Background: a baking machine lifts its lid, with a hot core attached, on an arm made of two parallel plates. This is one plate; the yearly need is 20.

Requirements, from the main pivot with x rearward and z up, lid shut:

- 8 mm pivot bolts at (0, 0), at (33.5, -7) for the drive rod and at (-166, -11) for the lid.
- Rod force 2,700 N and lid force 560 N, both upward, shared by the two plates.
- The arm turns 61°. The lid turns 44° relative to it, which brings the lid's rear top edge up to (-107, 8) in the arm's own coordinates.
- Lead strips on both outer faces need M3 threads at (-104, 48), (5, -26) and (-27, -10); an earth lug needs M4 at (-46, 0).
- With the lid shut, a fixed guide tube, 22 mm across, crosses above both plates at (25, 21), and the front sill of their slot in the fixed cover lies below them at (-64, 2). The drive rod's nut, wider than the 12 mm between the plates, starts 20 mm from its bolt.
- Steam and splashes; lid at 210 °C.

A straight bar between the pivots would be struck by the lid's rear edge as the arm rises. The plate therefore arches: its underside climbs to about 24 mm above the pivot near x = -102, and the edge passes below it. With the lid shut, the underside also clears the cover's sill, by little over 1 mm. The upper edge is cut down round the main pivot for the guide tube, which it clears by just under 2 mm, and the lower edge steps up behind the pivot for the rod's nut.

I use 304 sheet, 5 mm thick, laser cut, with the three pivot holes reamed in one jig. Steam does not trouble it and there is nothing to paint.

The arch is deepest at its crest. The hardest-worked section is just in front of the main pivot, about 37 mm across. There the moment is 560 N × 137 mm = 77 N m, which gives some 34 MPa in the pair, and a little more beside the small strip hole. That is far below yield.

All strip and earth threads are in both plates, whether used or not, so that left and right are the same piece.

The model, in CadQuery:

```python
"""Upper arm plate.

The constants are places (x, z) in the whole machine. The solid's origin is the main pivot, with x rearward and y up.
"""

import math
import cadquery as cq

LEAD_IN = 0.3
ARM_T = 5
PIVOT_D = 8
UPPER_PIVOT = (168, 355)
UPPER_PIN = (201.5, 348)
UPPER_TIP = (2, 344)
UPPER_ARM = [(-18, 342, 14), (62, 437, 22), (142, 392, 6), (148, 372, 12), (177, 373, 18), (192, 360, 12), (215.5, 362, 13), (215.5, 334, 13), (188, 334, 5),
             (180, 323, 5), (163, 323, 10), (66, 381, 10), (4, 324, 14)]
UPPER_STRIP_SCREWS = [(64, 403), (173, 329)]
FAR_STRIP_SCREWS = [(64, 403), (141, 345)]
EARTH_SCREW = 4
ARM_LUGS = [((-67, 80), 170), ((122, 355), 150)]


def outline(corners, origin=(0, 0)):
    """A closed line through corners (x, y, radius), each one rounded."""
    points = [cq.Vector(x - origin[0], y - origin[1]) for x, y, _ in corners]
    line = cq.Workplane("XY")
    for k, (here, corner) in enumerate(zip(points, corners)):
        back, ahead = (points[k - 1] - here).normalized(), (points[(k + 1) % len(points)] - here).normalized()
        radius, half = corner[2], back.getAngle(ahead) / 2
        run = radius / math.tan(half)
        start, end = here + back * run, here + ahead * run
        middle = here + (back + ahead).normalized() * (radius / math.sin(half) - radius)
        line = line.lineTo(start.x, start.y) if k else line.moveTo(start.x, start.y)
        line = line.threePointArc((middle.x, middle.y), (end.x, end.y))
    return line.close()


corners = UPPER_ARM
pivot = UPPER_PIVOT
pin = UPPER_PIN
tip = UPPER_TIP
threads = {3: UPPER_STRIP_SCREWS + FAR_STRIP_SCREWS[1:], EARTH_SCREW: [ARM_LUGS[1][0]]}

# bores that fit something, with their lead-ins
plate = (
    outline(corners, pivot)
    .extrude(ARM_T)
    .faces(">Z")
    .workplane(origin=(0, 0, 0))
    .pushPoints([(x - pivot[0], z - pivot[1]) for x, z in (pivot, pin, tip)])
    .cskHole(PIVOT_D, PIVOT_D + 2 * LEAD_IN, 90)
)
for d, screws in threads.items():
    plate = (
        plate.faces(">Z")
        .workplane(origin=(0, 0, 0))
        .pushPoints([(x - pivot[0], z - pivot[1]) for x, z in screws])
        .hole(d)
    )

result = plate
```
